This piece lies across the front of a palletizing cell's base and carries it on the floor. Measure from the base's centreline, the floor and the base's front plane.

- Two steel fork tubes, 180 mm wide, are welded on top, centred 160 mm out each side, undersides 82 mm up, front ends in the front plane.
- Two M16 levelling feet stand 205 mm out and 40 mm back. Their studs end 50 mm up.
- Two floor rails, one to each side, lie against the front, each held by M8 screws 50 and 200 mm out, 57 mm up.
- Pallets pushed in from the rear pass both ends, inner edges 280 mm out. The ends must steer them.
- M10 floor anchors must be reachable from above.

The arm tips the base with up to 430 N m. Dusty hall with some splashing, 40 a year.

Feet and rail screws want deep threads, so I use solid S235 bar, 80 × 60 mm, which also welds to the tubes. It is sawn to length. The M16 threads go 36 mm deep from below and the M8 threads 18 mm into the front face.

The ends are sawn at 12°. At the front they reach 279 mm from the centreline, 1 mm short of the pallet; at the rear 262 mm. A pallet that comes in up to 17 mm too near the centreline is pushed out into line; one that comes in too far out is not steered. That misses the need, and no bar between the pallets can meet it: each pallet also needs a guide bolted to the floor along its outer side, 1085 mm from the centreline (280 + 800 for the pallet + 5 of play), with its rear end flared outward. The bar stays as it is.

The tubes cover the bar out to 250 mm, so the 11 mm anchor holes sit at 262 mm. They lie 20 mm forward of the bar's middle, where the slanted end leaves more metal: about 7 mm beyond the hole. Pallets and hands pass the ends, so their edges are broken by 0.4 mm. Powder coating follows welding.

CAD program (OpenSCAD, mm):

```openscad
// Front cross bar. The origin lies on the base's centreline, 40 mm behind its front plane and 22 mm above the floor; x points to the rear, z up.

$fn = 96;

ARM_Y = 280;
BASE = [1300, 500];
CROSS_BAR = [80, 60];
CROSS_BAR_Z = 22;
// the bars' ends guide the pallets; place and size of the holes for M10 floor anchors
PALLET_STOP = ARM_Y - 1;
STOP_LEAD_IN = 12;
FLOOR_ANCHOR = [-20, 262, 11];
EDGE_BREAK = 0.4;       // on the cut edges of what is too large or too heavy to be tumbled
FLOOR_RAIL_Z = 57;
FLOOR_RAIL_SCREWS = [50, 200];
PITCH = [[8, 1.25], [16, 2]];
TAP_DRILL = [[8, 6.8], [16, 14]];
FOOT_Y = BASE[1] / 2 - 45;
over = 0.3;             // the tool starts above the face
eps = 0.01;


// A blind tapped hole. It lies on the face, with z pointing out of the metal.
module tap(d, depth) {
    translate([0, 0, -depth])
        cylinder(d = d, h = depth + over);
    drilled = depth + 3 * lookup(d, PITCH);
    translate([0, 0, -drilled])
        cylinder(d = lookup(d, TAP_DRILL), h = drilled + over);
}


// The outline, with its four corners broken.
module cross_bar_outline() {
    x = CROSS_BAR[0] / 2;
    short = PALLET_STOP - CROSS_BAR[0] * tan(STOP_LEAD_IN);
    u = EDGE_BREAK * cos(STOP_LEAD_IN);
    v = EDGE_BREAK * sin(STOP_LEAD_IN);
    end = [
        [x, short - EDGE_BREAK],
        [x - u, short + v],
        [-x + u, PALLET_STOP - v],
        [-x, PALLET_STOP - EDGE_BREAK]
    ];
    polygon(concat(end, [for (k = [3:-1:0]) [end[k][0], -end[k][1]]]));
}


// A slab between the aslant ends, set back by inset and a little wider than the bar.
module between_ends(inset, z) {
    x = CROSS_BAR[0] / 2 + 1;
    middle = PALLET_STOP - CROSS_BAR[0] / 2 * tan(STOP_LEAD_IN) - inset / cos(STOP_LEAD_IN);
    lead = x * tan(STOP_LEAD_IN);
    translate([0, 0, z])
        linear_extrude(CROSS_BAR[1] - 2 * z)
            polygon([
                [-x, -middle - lead],
                [x, -middle + lead],
                [x, middle - lead],
                [-x, middle + lead]
            ]);
}


// Its ends are sawn aslant, and lead in the pallets, which come from +x.
module cross_bar_shape() {
    intersection() {
        translate([0, 0, -1])
            linear_extrude(CROSS_BAR[1] + 2)
                cross_bar_outline();
        hull() {
            between_ends(0, EDGE_BREAK);
            between_ends(EDGE_BREAK, 0);
        }
    }
}


module cross_bar_holes() {
    for (side = [-1, 1]) {
        // feet
        translate([0, side * FOOT_Y, 0])
            rotate([180, 0, 0])
                tap(16, 36);

        // floor anchors
        translate([FLOOR_ANCHOR[0], side * FLOOR_ANCHOR[1], -eps])
            cylinder(d = FLOOR_ANCHOR[2], h = CROSS_BAR[1] + over + eps);

        // rails
        for (y = FLOOR_RAIL_SCREWS)
            translate([-CROSS_BAR[0] / 2, side * y, FLOOR_RAIL_Z - CROSS_BAR_Z])
                rotate([0, -90, 0])
                    tap(8, 18);
    }
}


difference() {
    cross_bar_shape();
    cross_bar_holes();
}
```
